An 8 mm plate, 160 mm wide, carries one end of a gantry's rolling bridge. Its middle is bare between two 80 mm high blocks, and I want a stiffener along the inner edge there.

From the plate's middle, the blocks' faces are 90 mm to each side. Two 9 mm holes wait at 50 mm to each side, 20 mm in from the inner edge; screws come up through them. An 8 mm switch barrel also comes through the plate, 65 mm from the middle and 45 mm from the edge, so stay clear of it. The drive belt pulls along the plate with up to 800 N, 22 mm below its mid-thickness, which tries to bend it by 18 N m. Four a year, for indoor use.

A length of 40 x 40 profile in 6063, sawn to 178 mm, drops between the blocks with 1 mm to spare at each end, so the saw cut needs no close tolerance.

The plate alone has a second moment of 160 × 8³ / 12 = 6,800 mm⁴. The profile's upper and lower lips, some 120 mm² each at 17.8 mm from its middle, give over 70,000. That is ten times as much, from a bar that needs no machining.

Its lower groove lies over the two holes and takes M8 slot nuts, so nothing is drilled or tapped. Centred on those holes, the bar is flush with the plate's inner edge and ends 40 mm in. The switch barrel begins at 41 mm, which rules out a wider section.

The part in build123d (millimetres):

```python
"""Truck tie: a length of 40 x 40 profile that stiffens the plate between its two blocks. The origin is the bar's own middle, 20 mm above the plate's top face and midway between the two holes; x runs along the bar and z up."""

from build123d import *

TAP_DRILL = {2.5: 2.05, 3: 2.5, 4: 3.3, 5: 4.2, 6: 5, 8: 6.8}
PX = (1, 0, 0)
HALF_CELL = 40
SLOT = 8.2
LIP = 4.5
SLOT_DEEP = 12.8
SLOT_WIDE = 20
BRIDGE_X = 190
STUB_X = (BRIDGE_X - 60, BRIDGE_X + 60)
TIE_LENGTH = 2 * (STUB_X[0] - HALF_CELL) - 2


def slot_outline(grow=0):
    """A groove in a face that looks along +y, or the wall round it."""
    half = [(SLOT / 2 + grow, 1), (SLOT / 2 + grow, grow - LIP), (SLOT_WIDE / 2 + grow, grow - LIP), (SLOT_WIDE / 2 + grow, -LIP - 2.5 - grow / 2), (SLOT / 2 + 0.7 + grow / 2, -SLOT_DEEP - grow)]
    if grow:
        half = [(SLOT_WIDE / 2 + grow, -1), *half[3:]]
    return half[::-1] + [(-x, y) for x, y in half]


def light_section(cells, spine=False):
    """40 x 40 or 40 x 80, with a screw port in each cell; a spine takes the place of the upper groove."""
    middles = [(k - (cells - 1) / 2) * HALF_CELL for k in range(cells)]
    top = cells * HALF_CELL / 2
    grooves = [Pos(s * HALF_CELL / 2, y) * Rot(0, 0, -90 * s) for s in (-1, 1) for y in middles] + [Pos(0, s * top) * Rot(0, 0, 90 - 90 * s) for s in ((-1,) if spine else (-1, 1))]
    with BuildSketch() as section:
        RectangleRounded(HALF_CELL, 2 * top, 3)
        with Locations(*grooves):
            Polygon(*slot_outline(), align=None, mode=Mode.SUBTRACT)
        with Locations(*[(0, y) for y in middles]):
            Circle(TAP_DRILL[8] / 2, mode=Mode.SUBTRACT)
        with GridLocations(HALF_CELL - 9.6, 2 * top - 9.6, 2, 2):
            Rectangle(5, 5, mode=Mode.SUBTRACT)
        if cells == 2:
            Polygon((17, 7), (11, 7), (4, 13), (-4, 13), (-11, 7), (-17, 7), (-17, -7), (-11, -7), (-4, -13), (4, -13), (11, -7), (17, -7), align=None, mode=Mode.SUBTRACT)
    return section.sketch


def along_x(section, length):
    """A profile laid along x about the origin, its section's y upward."""
    extrude(Plane.YZ.offset(-length / 2) * section, length, dir=PX)


length = TIE_LENGTH

with BuildPart() as bar:
    along_x(light_section(1), length)

result = bar.part
```
